- Takes the drive from a small brushed motor to a nylon crown gear.
- All positions are in mm from the motor's front face, along its shaft.
- Shaft: plain, 2.0 diameter, tip at 9.5.
- Crown gear: 32 straight teeth, module 0.5, engaged from 5.6 to 6.8. Their tips lie 1.65 and their roots 2.75 from the shaft's axis. The reduction is 4:1.
- Room: a housing wall ends at 2.3. Beyond the shaft's tip, another set of teeth turns from 11.0 onward.
- Duty: up to 9,600 rpm, both ways, greased. Stall torque at the motor's shaft is about 0.005 N m.
- It must stop at the right depth by itself when fitted with a hand tool.
- 20,000 a year.

A 4:1 ratio against 32 teeth gives 8 teeth. Acetal is chosen because it slides well on nylon and stays springy enough for a press fit on the plain shaft.

The bore is 1.94 mm, so 0.06 mm of interference carries the torque. It is held to ±0.032 mm, because a looser bore could slip. It is blind and 4.7 mm deep: the shaft meets its floor, and the pinion then stands from 4.8 to 10.2 mm. That covers the crown teeth fully and clears the teeth ahead by 0.8 mm.

With so few teeth the profile is shifted outward by 0.3 module, which thickens the roots. The tip radius is 2.55 mm, giving 0.9 mm of overlap with the crown teeth and 0.2 mm of clearance at their roots.

Only 0.55 mm of wall remains between tooth root and bore. That is the weak spot, so the grip and the wall need a test after pressing. A 0.3 mm lead-in starts the shaft, and thins the wall to 0.25 mm at the bore's mouth.

CAD program (FreeCAD, mm):

```python
"""Motor pinion. Pressed on until the motor's shaft meets the floor of its bore; the press spreads its teeth to their running size.

Z = 0 is the end toward the motor, 4.8 from the motor's front face; Z points away from the motor.
"""

import FreeCAD as App
import Part
from FreeCAD import Vector
from math import acos, cos, degrees, pi, radians, sin, tan

LEAD_IN = 0.3
PINION_PRESS = 0.06
MODULE, PRESSURE_ANGLE, TOOTH_THINNING = 0.5, 20, 0.05
MOTOR_TEETH = 8
SHIFT = {MOTOR_TEETH: 0.3}
ADDENDUM = {MOTOR_TEETH: 0.8}
DEDENDUM = {MOTOR_TEETH: 1.25}
PIN_D = 2.0
PINION_L, PINION_Z = 5.4, 4.8
MOTOR_SHAFT_L = 9.5


def polar(r, angle):
    return Vector(r * cos(radians(angle)), r * sin(radians(angle)), 0)


def spline(points):
    curve = Part.BSplineCurve()
    curve.interpolate(points)
    return curve.toShape()


def mouth(d, z, way=1):
    """The lead-in of a bore of diameter d that runs upward (way 1) or downward from a face at height z."""
    return Part.makeCone(d / 2 + LEAD_IN, d / 2, LEAD_IN, Vector(0, 0, z), Vector(0, 0, way))


def tip_radius(teeth):
    return MODULE * (teeth / 2 + ADDENDUM[teeth] + SHIFT[teeth])


def spur(teeth, gap_first=False):
    """Involute teeth, with a tooth (or a gap) on +X."""
    alpha, pitch_r = radians(PRESSURE_ANGLE), MODULE * teeth / 2
    base_r, tip_r, root_r = pitch_r * cos(alpha), tip_radius(teeth), pitch_r - MODULE * (DEDENDUM[teeth] - SHIFT[teeth])
    thickness = MODULE * (pi / 2 + 2 * SHIFT[teeth] * tan(alpha)) - TOOTH_THINNING

    def half_angle(r):
        roll = acos(min(1, base_r / r))
        return degrees(thickness / 2 / pitch_r + tan(alpha) - alpha - tan(roll) + roll)

    radii, step = [root_r + (tip_r - root_r) * k / 5 for k in range(6)], 360 / teeth
    edges = []
    for k in range(teeth):
        middle = step * (k + 0.5 * gap_first)
        rising, falling = ([polar(r, middle + s * half_angle(r)) for r in radii] for s in (-1, 1))
        edges += [
            spline(rising),
            Part.Arc(rising[-1], polar(tip_r, middle), falling[-1]).toShape(),
            spline(falling),
            Part.Arc(falling[0], polar(root_r, middle + step / 2), polar(root_r, middle + step - half_angle(root_r))).toShape(),
        ]
    return Part.Face(Part.Wire(edges))


pinion = spur(MOTOR_TEETH, gap_first=True).extrude(Vector(0, 0, PINION_L))
pinion = pinion.cut(Part.makeCylinder((PIN_D - PINION_PRESS) / 2, MOTOR_SHAFT_L - PINION_Z))
pinion = pinion.cut(mouth(PIN_D - PINION_PRESS, 0))

result = pinion
Part.show(result)
```
